This pin joins the two arms of adjustable pliers and locks their setting.

It is fixed in the inner arm's neck, which is 4 mm thick. From the far face the neck has an 8.95 mm hole, 3.2 mm deep. A 0.8 mm ledge follows, with a D-shaped opening 8.9 mm round and 7.1 mm across. Both ends of the pin reach into the cheeks of the outer arm, which measure 11 mm over their outsides; nothing may stand above them. The gap between the cheeks, in which the neck lies, is 4.15 mm. Each cheek has a row of 9.05 mm round seats joined by 7.39 mm throats. The pin must stay in its seat with the handles closed, and slide through the throats when the inner arm is turned so that the flat of the D lies along the row. It goes in from the far side, through a seat.

Up to 3 kN acts across it, shared by the two cheeks, and nothing along it. It gets wet and gritty. Yearly need: 100,000.

Two shapes share one axis. The ends must pass a 7.39 mm throat one way and be stopped by it the other way, so they are 8.8 mm round with one flat, 7.0 mm across. That leaves 0.39 mm to slide and 1.41 mm of catch. The same D fits the ledge's opening with 0.1 mm of play, which keeps the flat in time with the arm.

The middle is round, 8.99 mm, and 0.04 mm tight in the hole. It still passes the 9.05 mm seat on its way in. A 0.3 mm lead starts the fit, and the ledge stops it. The middle ends 0.3 mm inside the neck's far face, because a proud edge would sit in a seat and lock the setting.

The pin is 10.6 mm long and needs no head since nothing pushes along it. An 11 mm pin would be level with the cheeks only while the neck is midway between them. But the neck has 0.15 mm of play in its gap, so either end could stand 0.075 mm above its cheek. Each end is therefore 0.2 mm shorter and stays at least 0.125 mm below, which leaves room for the tolerances of pin, neck and cheeks. Shear is 3,000 / (2 × 52 mm²) = 29 MPa. It is cold headed in 42CrMo4, then hardened against wear and ground to fit.

CAD program (CadQuery, mm):

```python
"""Pivot pin. z = 0 is the middle of the neck, whose far face is at z = -2."""

import math

import cadquery as cq

RIM_THICK = 11
PIN_LENGTH = RIM_THICK - 0.4  # the ends stay below the cheeks wherever the neck lies in its gap
NECK_THICK = 4
PIN_D, PIN_CORNER = 8.8, 0.5
PIN_ACROSS = 7
HOLE_D = 8.95
LEDGE = 0.8
PIN_TIGHT, PIN_LEAD, PIN_NOSE_D = 0.04, 0.3, PIN_D + 0.05
UNDER_LEDGE = NECK_THICK / 2 - LEDGE
PIN_SUNK = 0.3  # the round middle ends so far inside the neck's far face, so that it can't catch in a seat
PIN_STEP = PIN_SUNK - NECK_THICK / 2

flat = PIN_D / 2 - PIN_ACROSS
half_flat = math.sqrt((PIN_D / 2) ** 2 - flat**2)
end = (
    cq.Workplane("XY")
    .workplane(offset=-PIN_LENGTH / 2)
    .moveTo(flat, -half_flat)
    .threePointArc((PIN_D / 2, 0), (flat, half_flat))
    .close()
    .extrude(PIN_LENGTH)
    .faces("<X")
    .edges("|Z")
    .fillet(PIN_CORNER)
)

seat, low, high = (HOLE_D + PIN_TIGHT) / 2, PIN_STEP, UNDER_LEDGE
pin = (
    cq.Workplane("XZ")
    .polyline([(0, low), (seat, low), (seat, high - PIN_LEAD), (PIN_NOSE_D / 2, high), (0, high)])
    .close()
    .revolve(360, (0, 0, 0), (0, 1, 0))
    .union(end)
)

result = pin
```
